Wanted: the shaft of a drone's direct-drive motor, 480 a year. The rotor's bell carries magnets outside and the propeller on top; the propeller is screwed to the bell, so drive torque doesn't pass through this part.

Heights are from the motor's mounting face, upward to the propeller.

- Two ball bearings, 12 bore: -2.5 to 3.5, and 34 to 40. Their inner rings turn with the shaft.
- Loose on the shaft, a spacer of 12.2 bore fills 3.5 to 34 between the inner rings, and a shim of 12.1 bore fills 40 to 41 under the bell. They pass the screw's clamping force up to the bell, and thrust away from the propeller down to the lower bearing.
- Bell: 12 mm bore from 41 to 48, to be held without play.
- Propeller hub: sits on the bell at 48, and needs centring in its 15 mm bore.
- From below, an M5 screw and a 2.5 mm washer must clamp the lower bearing's ring.
- Thrust: 150 N, towards the propeller on some motors and away from it on others.
- Up to 4,800 rpm, in spray. Every gram turns and flies.

Thrust both ways, three fits on one axis and wet air ask for a stainless turned part. 303 cuts freely, and the seats are then ground.

The bearing seats are 12.01 mm, a light press in the rings. The bell's seat is 12.04, tight enough to hold it without play. Above it a head of 14.96 mm does two jobs: its shoulder stops the bell from pulling off, and its rim centres the propeller hub. It stands 3 mm into the hub.

The lower end stops at -2.2, which is 0.3 mm short of the bearing's face. The washer therefore clamps the ring and not the shaft. The M5 thread is 11 deep, and the screw reaches about 9 into it.

From the top an 8 mm bore runs down to height 20 and saves 12 g. Between it and the drilled thread 7 mm stay solid. At the bell 64 mm2 of steel remain. The screw, tightened to about 4 N m, clamps with some 4 kN and pulls them with about 63 MPa; 150 N of thrust adds at most little more than 2 MPa.

CAD program (FreeCAD, mm):

```python
"""Motor shaft."""

import FreeCAD as App
import Part
from FreeCAD import Vector

PITCH = {3: 0.5, 4: 0.7, 5: 0.8, 6: 1.0, 8: 0.75, 12: 1.0, 14: 1.5, 16: 1.0, 22: 1.5}
LEAD_IN = 0.5
BASE_END = 40
BEARING = (12, 24, 6)  # 6901
BEARING_Z = (-2.5, 34)
BELL_Z = (41, 45, 48)
SHAFT_HEAD = 15
SHAFT_HOLLOW = (8, 20)


def spin(profile):
    """Revolves corners (radius, height) about the z axis."""
    points = [Vector(radius, 0, height) for radius, height in profile]
    face = Part.Face(Part.makePolygon(points + points[:1]))
    return face.revolve(Vector(0, 0, 0), Vector(0, 0, 1), 360)


def motor_shaft_profile():
    """Bearing seats m5; 0.04 tight in the bell; its head centres the propeller hub."""
    r, tight, head, foot, top, core = BEARING[0] / 2 + 0.005, BEARING[0] / 2 + 0.02, SHAFT_HEAD / 2 - 0.02, BEARING_Z[0] + 0.3, BELL_Z[2], (5 - PITCH[5]) / 2
    hollow, floor = SHAFT_HOLLOW[0] / 2, SHAFT_HOLLOW[1]
    return [
        (0, foot + 15), (core, foot + 15), (core, foot + 11), (2.5, foot + 11), (2.5, foot), (r - LEAD_IN, foot), (r, foot + LEAD_IN), (r, BASE_END), (tight, BASE_END + 0.5),
        (tight, top), (head, top), (head, top + 3 - LEAD_IN), (head - LEAD_IN, top + 3), (hollow, top + 3), (hollow, floor), (0, floor),
    ]


shaft = spin(motor_shaft_profile())

result = shaft
Part.show(result)
```
